Design the visible upper frame of a table controller.

Datum: the case's centre, on the table.

- Lower shell: outline 117 x 71 mm, corners R 19.5, wall 2 mm, top edge at z = 42.5.
- 2.9 mm tapping screws come up through pillars ending at z = 34, at (-46, ±22.5) and (49.5, ±10).
- Circuit board: top at z = 36.6, 2.2 mm screws at (-19, ±25) and (31, ±10).
- Dark window: 110.6 x 64.6 x 1 mm, R 16.3, underside at z = 43.5.
- Three 10 mm keys with 12 mm flanges, at x = 41, y = 0 and ±17.5. Flange tops at z = 41.5 must keep some play.
- Two seven-segment digits, 24 x 9 mm between the centre lines of their outer segments, at x = -2, y = ±7.5, lit from the board. Segments mustn't light their neighbours.
- An air fitting at x = -45.5, y = 0 must be held down by its waist, whose top is at z = 33. The flanges on both sides of the waist are 2 mm apart and rise to z = 35.5.
- Height 55 mm at most. 30,000 a year.

Shell, board, window, keys and air fitting all meet here, so one ABS moulding locates them all. It is 120 x 74 mm and its top is at z = 46. It is painted silver.

A groove between skirt and deck takes the shell's edge, with about 0.3 mm of play outside and 0.25 mm inside. Inside the frame, a 2 mm deck carries the window. All bosses hang under this deck, where the window hides any sink marks. The 6 mm case bosses are 7.5 mm long, for the screws to cut their thread in.

Fourteen light cells reach down to 0.3 mm above the board. Walls of about 1.1 mm between them keep each segment's light apart.

Over each key's flange is a recess 0.4 mm deep, so that the deck can't hold a switch down. A 1.6 mm rib reaches between the air fitting's flanges, ends 0.05 mm above its waist and keeps it in its seat.

The mould parts at the skirt's lower edge and is gated there. All features draw straight up or down, without slides.

A solid frame above the groove would be 3.5 mm thick, against 2 mm in the deck, and it fills through the 1.2 mm skirt, which freezes first. Sink marks would show in the silver paint. So the groove's roof has a channel all round, next to the skirt, 1.2 mm wide and 1.7 mm deep. It leaves 1.9 mm of wall at most, and 1 mm of roof for the shell's edge to bear on. Freezing time goes with the square of the thickness: 1.9 mm takes 2.5 times as long as the skirt, where 3.5 mm would take 8.5 times. A faint sink is still possible, so the first mouldings must be painted and looked at before the rest are run.

CAD program (CadQuery, mm):

```python
"""Rim. The silver rim with the deck under the face, the display's light cells and all upper bosses."""

import math
import cadquery as cq

DRAFT = 1
CASE_L, CASE_W, CASE_R, CASE_TOP, WALL = 120, 74, 21, 46, 2
SHELL_INSET = 1.5
SKIRT_Z, DECK_Z, SHELL_TOP = 39, 41.5, 42.5
RIM_W, RIM_LAND, FACE_T = 4.4, 2.6, 1
CORE_H, EDGE_LAND = 1.7, 1  # the channel that cores out the frame, and the roof left beside it for the shell's edge
FACE_Z = DECK_Z + WALL
KEY_X = 41
KEY_PITCH = 17.5
KEY_D = 10
KEY_FLANGE = 12
KEY_PLAY = 0.4
KEYS = {"mode": KEY_PITCH, "power": 0, "strength": -KEY_PITCH}
CASE_SCREWS = [(-46, 22.5), (-46, -22.5), (49.5, 10), (49.5, -10)]
PILLAR_TOP = 34
BOSS_D = 6
BOARD_Z = 35
BOARD_T = 1.6
BOARD_SCREWS = [(-19, 25), (-19, -25), (31, 10), (31, -10)]
BOARD_TOP = BOARD_Z + BOARD_T
DIGIT_X, DIGIT_Y, DIGIT_H, DIGIT_W, SEGMENT_W, CELL_WALL = -2, 7.5, 24, 9, 2.2, 1.1
PORT_Z = BOARD_Z - 6.5
PORT_D = 9
SADDLE_X = -45.5
SADDLE_T = 1.6


def post(d, z0, z1, draft=DRAFT):
    """A round boss or core pin, d across at z1 and growing toward z0."""
    foot = d / 2 + abs(z1 - z0) * math.tan(math.radians(draft))
    profile = cq.Workplane("XZ").polyline([(0, z0), (foot, z0), (d / 2, z1), (0, z1)]).close()
    return profile.revolve(360, (0, 0, 0), (0, 1, 0))


def rib(x, y, length, width, z0, z1, draft=0.5):
    """A drafted block, length by width at z1 and growing toward z0."""
    grow = 2 * abs(z1 - z0) * math.tan(math.radians(draft))
    return (
        cq.Workplane("XY", origin=(x, y, z0))
        .rect(length + grow, width + grow)
        .workplane(offset=z1 - z0)
        .rect(length, width)
        .loft(ruled=True)
    )


def case_plan(inset, z):
    plan = cq.Sketch().rect(CASE_L - 2 * inset, CASE_W - 2 * inset).vertices().fillet(CASE_R - inset).reset()
    return plan.moved(cq.Location((0, 0, z)))


def case_block(inset, z, height):
    """The case's plan at z, extruded by height (down if negative) and narrowing with the draft."""
    return cq.Workplane("XY").placeSketch(case_plan(inset, z)).extrude(height, taper=DRAFT)


def segments():
    """The cells of the two seven-segment digits, a to g: x, y, and the sizes along x and y. They are read from the keys' end."""
    h, w, long, short = DIGIT_H / 2, DIGIT_W / 2, DIGIT_H / 2 - 3, DIGIT_W - SEGMENT_W - 2 * CELL_WALL
    cells = [(-h, 0), (-h / 2, w), (h / 2, w), (h, 0), (h / 2, -w), (-h / 2, -w), (0, 0)]
    return [(DIGIT_X + x, side * DIGIT_Y + y, *((long, SEGMENT_W) if y else (SEGMENT_W, short))) for side in (-1, 1) for x, y in cells]


def deck_openings():
    cells = [rib(*cell, FACE_Z + 0.5, BOARD_TOP + 0.3) for cell in segments()]
    return cells + [post(KEY_D + 0.5, FACE_Z + 0.5, DECK_Z + KEY_PLAY).translate((KEY_X, y, 0)) for y in KEYS.values()]


part = case_block(0, SKIRT_Z, CASE_TOP - SKIRT_Z).faces(">Z").edges().fillet(1)
# The groove is cut to the channel's full height, then filled again inside the channel
part = part.cut(case_block(SHELL_INSET - 0.3, SKIRT_Z, SHELL_TOP + CORE_H - SKIRT_Z))
part = part.union(case_block(SHELL_INSET + WALL - EDGE_LAND, SHELL_TOP + CORE_H, -CORE_H))
part = part.cut(
    cq.Workplane("XY")
    .placeSketch(case_plan(RIM_W, FACE_Z), case_plan(RIM_W - 0.05, FACE_Z + FACE_T), case_plan(RIM_LAND, CASE_TOP))
    .loft(ruled=True)
)
part = part.union(case_block(SHELL_INSET + WALL + 0.25, SHELL_TOP, DECK_Z - SHELL_TOP))

frame = SEGMENT_W + 2 * CELL_WALL
for side in (1, -1):
    part = part.union(rib(DIGIT_X, side * DIGIT_Y, DIGIT_H + frame, DIGIT_W + frame, DECK_Z, BOARD_TOP + 0.3))
    for x in (-DIGIT_H / 4, DIGIT_H / 4):
        part = part.cut(rib(DIGIT_X + x, side * DIGIT_Y, DIGIT_H / 2 - frame, DIGIT_W - frame, BOARD_TOP, DECK_Z))

for spots, d, end, pilot in ((CASE_SCREWS, BOSS_D, PILLAR_TOP, 2.2), (BOARD_SCREWS, 4.8, BOARD_TOP, 1.7)):
    for x, y in spots:
        part = part.union(post(d, DECK_Z, end).translate((x, y, 0)))
        part = part.cut(post(pilot, end, DECK_Z + 0.7, 0.6).translate((x, y, 0)))

part = part.union(rib(SADDLE_X, 0, SADDLE_T, 7, DECK_Z, PORT_Z + PORT_D / 2 + 0.05))  # holds the air port down

for y in KEYS.values():  # play over each key's flange, so that no switch is held down
    part = part.cut(post(KEY_FLANGE + 0.8, DECK_Z, DECK_Z + KEY_PLAY).translate((KEY_X, y, 0)))
for opening in deck_openings():
    part = part.cut(opening)

result = part
```
